Coolant leaves our diesel's three iron cylinder heads separately. This part gathers it, 320 l/min in all, and holds the thermostat. Sixty a year.

Origin: the middle head's outlet, on the heads' side face; x rearward, y outward, z up. The others are at x = ±336. Each outlet is 31 mm wide with M8 threads 28 mm to either side and a 1.5 mm rubber gasket. Exhaust flanges begin 38.5 mm to either side.

The thermostat's joint faces up at (-570, -150, 142). Its rim is 68 mm across and 2 mm thick, its body hangs 36 mm down, and the cover has four M8 bolts at ±32 mm. Two M12 × 1.5 temperature senders must sit in the flow before it. A bypass nipple, M22 × 1.5, faces outward at (-486, 62, 94).

The rocker covers reach y = -1 and z = 166 and must lift off upward. The turbocharger's foot begins at y = 58. The thermostat opens at 76 °C; the cap holds 0.5 bar.

Three outlets, a long passage and a thermostat chamber make a branched hollow shape, so it is one A356 casting. A foam pattern forms it without permanent core boxes, which suits 60 a year. Only the joints are milled.

The main pipe runs beside the rocker covers, in the 59 mm between them and the turbocharger's foot. It is 52 mm outside, so the covers still lift past it. The bore is 40 mm: 0.0053 m³/s / 0.00126 m² = 4.2 m/s. Wall thickness is 6 mm.

Short upright branches drop to the heads. Their flanges are 76 mm wide and just fit between the exhaust flanges.

Aluminium grows more than iron. Over 336 mm and 70 K the difference is 336 × 0.000012 × 70 = 0.3 mm, which the 9 mm holes round M8 bolts and the rubber gaskets allow.

The pipe turns round the front cover into a block with a 62 mm chamber and a 68 mm seat for the thermostat. The senders screw in from below. While the thermostat is shut, the coolant leaves by the bypass. With an unvented plate the last 200 mm of pipe before the chamber would then stand still, so the thermostat would open late and the senders would show overheating late. The thermostat's designer is therefore asked for a 4 mm vent hole through its plate, which draws coolant past the senders and lets air out on filling. It has no jiggle pin, as the flow would shut that. The bypass's own pressure loss drives the vent: at only 0.1 bar it passes 0.6 × 12.6 mm² × 4.5 m/s = 34 ml/s, which renews the 0.46 l in that pipe and the chamber in 14 s. This leak to the radiator slows warming up a little.

The model, in FreeCAD:

```python
"""Water manifold.

The origin is the engine's, on the crankshaft's axis: 150 mm inward of the brief's origin and 558 mm below it. The axes point the same ways.
"""

import FreeCAD as App
import Part
from FreeCAD import Vector

GASKET = 1.5
CAST_FILLET = 2.5
CLEAR = {4: 4.5, 5: 5.5, 6: 6.6, 8: 9, 10: 11, 12: 13.5, 16: 17.5, 24: 26}  # clearance holes
X, Y, Z = Vector(1, 0, 0), Vector(0, 1, 0), Vector(0, 0, 1)
BOTH = (-1, 1)


def row(pitch, count, middle=0.0):
    return [middle + (k - (count - 1) / 2) * pitch for k in range(count)]


def slot(a, b, width, depth):
    """A slot round two centres, cut along the vector depth."""
    out = (b - a).normalize() * (width / 2)
    side = depth.cross(out).normalize() * (width / 2)
    wire = Part.Wire([
        Part.LineSegment(a + side, b + side).toShape(),
        Part.Arc(b + side, b + out, b - side).toShape(),
        Part.LineSegment(b - side, a - side).toShape(),
        Part.Arc(a - side, a - out, a + side).toShape(),
    ])
    return Part.Face(wire).extrude(depth)


def holes(places, diameter, depth, direction):
    """A cylinder from each place, along the direction."""
    return [Part.makeCylinder(diameter / 2, depth, place, direction) for place in places]


def pipe(points, diameter, radius):
    """A round section swept through three points, with a square bend."""
    start, corner, end = points
    a = (start - corner).normalize()
    b = (end - corner).normalize()
    bend_start, bend_end = corner + a * radius, corner + b * radius
    bend_middle = corner + (a + b) * radius - (a + b).normalize() * radius
    path = Part.Wire([
        Part.LineSegment(start, bend_start).toShape(),
        Part.Arc(bend_start, bend_middle, bend_end).toShape(),
        Part.LineSegment(bend_end, end).toShape(),
    ])
    section = Part.Wire([Part.makeCircle(diameter / 2, start, corner - start)])
    return path.makePipeShell([section], True, False)


CYLINDER_PITCH = 168
HEADS_X = row(2 * CYLINDER_PITCH, 3)
COOLANT_BORE = 40
HEAD_FAR = 150
WATER_PORT_Z = 558
WATER_BOLTS = [Vector(h + s * 28, HEAD_FAR + 10, WATER_PORT_Z) for h in HEADS_X for s in BOTH]
THERMOSTAT = Vector(-570, 0, 700)  # the joint under its cover
THERMOSTAT_BOLTS = [THERMOSTAT + Vector(s * 32, t * 32, 10) for s in BOTH for t in BOTH]
COOLANT_SENSORS = [THERMOSTAT + Vector(s * 20, -12, -82) for s in BOTH]  # a 4 mm vent in the thermostat's plate keeps coolant moving past them
WATER_RAIL_Y, WATER_RAIL_Z, WATER_RAIL_D = 178, 652, 52
BYPASS_PORT = Vector(-486, WATER_RAIL_Y + 34, WATER_RAIL_Z)  # round the shut thermostat


def thermostat_housing():
    x, _, top = THERMOSTAT
    points = [(x - 43, top), (x - 43, top - 62), (x - 34, top - 82), (x + 34, top - 82), (x + 43, top - 62), (x + 43, top)]
    points = [Vector(u, -42, v) for u, v in points]
    housing = Part.Face(Part.makePolygon(points + points[:1])).extrude(Y * 84)
    for height, radius in ((top - 62, 10), (top - 82, 6)):
        edges = [e for e in housing.Edges
                 if abs(e.CenterOfMass.y) < 0.1 and abs(e.CenterOfMass.z - height) < 0.1]
        housing = housing.makeFillet(radius, edges)
    return housing


def water_flange(h):
    face = HEAD_FAR + GASKET
    thickness = HEAD_FAR + 10 - face
    flange = Part.makeBox(76, thickness, 50, Vector(h - 38, face, WATER_PORT_Z - 25))
    return flange.makeFillet(16, [e for e in flange.Edges if abs(e.Length - thickness) < 0.01])


def riser(h):
    bottom = WATER_PORT_Z - 22
    height = WATER_RAIL_Z - bottom
    block = Part.makeBox(36, 42, height, Vector(h - 18, WATER_RAIL_Y - 21, bottom))
    return block.makeFillet(10, [e for e in block.Edges if abs(e.Length - height) < 0.01])


def is_rail_joint(edge):
    """Whether the edge is where the rail meets a riser, the bypass boss or the housing."""
    c = edge.CenterOfMass
    reach = WATER_RAIL_D / 2 + 1
    at_riser = (any(abs(c.x - h) < 20 for h in HEADS_X)
                and all(v.Z > WATER_PORT_Z + 30 for v in edge.Vertexes))
    at_boss = abs(c.x - BYPASS_PORT.x) < 18 and c.y < WATER_RAIL_Y + WATER_RAIL_D / 2
    at_housing = (abs(c.y - 42) < 0.1 and abs(c.x - THERMOSTAT.x) < reach
                  and abs(c.z - WATER_RAIL_Z) < reach)
    return at_riser or at_boss or at_housing


def water_manifold_casting():
    """Gathers the coolant from the three heads, behind the rocker covers, and ends in the thermostat housing."""
    x = THERMOSTAT.x
    y, z, face = WATER_RAIL_Y, WATER_RAIL_Z, HEAD_FAR + GASKET
    rail = [Vector(x, 20, z), Vector(x, y, z)]

    parts = [pipe(rail + [Vector(HEADS_X[2] + 26, y, z)], WATER_RAIL_D, 60)]
    parts += [riser(h) for h in HEADS_X]
    parts += [water_flange(h) for h in HEADS_X]
    parts += holes([BYPASS_PORT], 34, 28, -Y)
    casting = thermostat_housing().multiFuse(parts).removeSplitter()
    casting = casting.makeFillet(CAST_FILLET, [e for e in casting.Edges if is_rail_joint(e)])

    casting = casting.cut(pipe(rail + [Vector(HEADS_X[2] + 18, y, z)], COOLANT_BORE, 60))
    for h in HEADS_X:
        bottom = WATER_PORT_Z - 16
        casting = casting.cut(slot(Vector(h, y - 3, bottom), Vector(h, y + 3, bottom), 24, Z * (z - bottom)))
        casting = casting.cut(slot(Vector(h, face, WATER_PORT_Z - 3.5), Vector(h, face, WATER_PORT_Z + 3.5), 23, Y * (y - face)))
    return casting.cut(holes([THERMOSTAT], 62, 70, -Z)[0])


manifold = water_manifold_casting()
drilled = (holes(WATER_BOLTS, CLEAR[8], 10, -Y)
           + holes(THERMOSTAT_BOLTS, 8, 29, -Z)
           + holes(COOLANT_SENSORS, 12, 20, Z)
           + holes([THERMOSTAT], 68, 2, -Z)
           + holes([BYPASS_PORT], 22, 24, -Y))
for hole in drilled:
    manifold = manifold.cut(hole)

result = manifold.removeSplitter()
Part.show(result)
```
